Fingers wet with oil and coolant pull this part to lift the index pin of a dividing head out of its hole plate, 11 mm against a spring that reaches 13 N. Measured from the flat end of the 19 mm handle barrel, the pin's 4.98 mm stem stands out 20 mm and has a 2 mm cross hole at 10 mm for a spring pin 20 mm long; when released, the part must land on the barrel's end and so set how deep the index pin enters the plate. One goes on each head, 400 a year.

The knob is a handgrip and also the stop for the index pin, so its lower face is flat and lands on the barrel's end. I turn it from free-cutting steel bar, knurl it for oily fingers and blacken it.

At 22 mm it stands 1.5 mm proud of the 19 mm barrel all round, which gives the fingertips an edge to pull on against 13 N. The 20 mm length covers the stem to its end.

The 5 mm bore fits the 4.98 mm stem. A 2 mm hole runs right across at mid-length for the spring pin; in a 22 mm knob the 20 mm pin lies 1 mm below the surface at each end, and it can be driven out again to change the spring. The outer end is rounded to 4 mm, and the lower edge has a 1 mm chamfer.

The part in build123d (millimetres):

```python
"""Knob."""

from build123d import *

LEAD_IN = 0.5
KNOB_D = 22
KNOB_L = 20
PIN_STEM = 5
ALONG_X = Rot(0, 90, 0)
CUT = Mode.SUBTRACT


class Turned(BasePartObject):
    """A half section of (diameter, z) corners, revolved about z; a third number chamfers its corner."""

    def __init__(self, *corners, mode=Mode.ADD):
        at, points = [Vector(c[0] / 2, c[1]) for c in corners], []
        for i, corner in enumerate(corners):
            ends = (at[i - 1], at[(i + 1) % len(at)])
            points += [at[i] + (end - at[i]).normalized() * corner[2] for end in ends] if any(corner[2:]) else [at[i]]
        with BuildPart() as solid:
            with BuildSketch(Plane.XZ):
                Polygon(*points, align=None)
            revolve(axis=Axis.Z)
        super().__init__(solid.part, mode=mode)


class Shaft(Turned):
    """Steps of (diameter, z at which it ends) from z = start, with both ends chamfered; the diameters in seats have a lead-in."""

    def __init__(self, start, *steps, bore=0, ends=(0.5, 0.5), seats=(), mode=Mode.ADD):
        starts = [start] + [z for _, z in steps]
        corners = [(d, z) for (d, end), begin in zip(steps, starts) for z in (begin, end)]
        between = [(d, z, LEAD_IN * (round(d) in seats and d == max(e for e, at in corners if at == z))) for d, z in corners[1:-1]]
        super().__init__((bore, start), (*corners[0], ends[0]), *between, (*corners[-1], ends[1]), (bore, starts[-1]), mode=mode)


def bore(d, start, end):
    Shaft(start, (d, end), ends=(0, 0), mode=CUT)


with BuildPart() as knob:
    Shaft(0, (KNOB_D, KNOB_L), bore=PIN_STEM, ends=(1, 0))  # knurled, drawn plain
    fillet(knob.edges().group_by(Axis.Z)[-1].sort_by(SortBy.LENGTH)[-1], 4)
    with Locations(Pos(0, 0, KNOB_L / 2) * ALONG_X):
        Hole(1)

result = knob.part
```
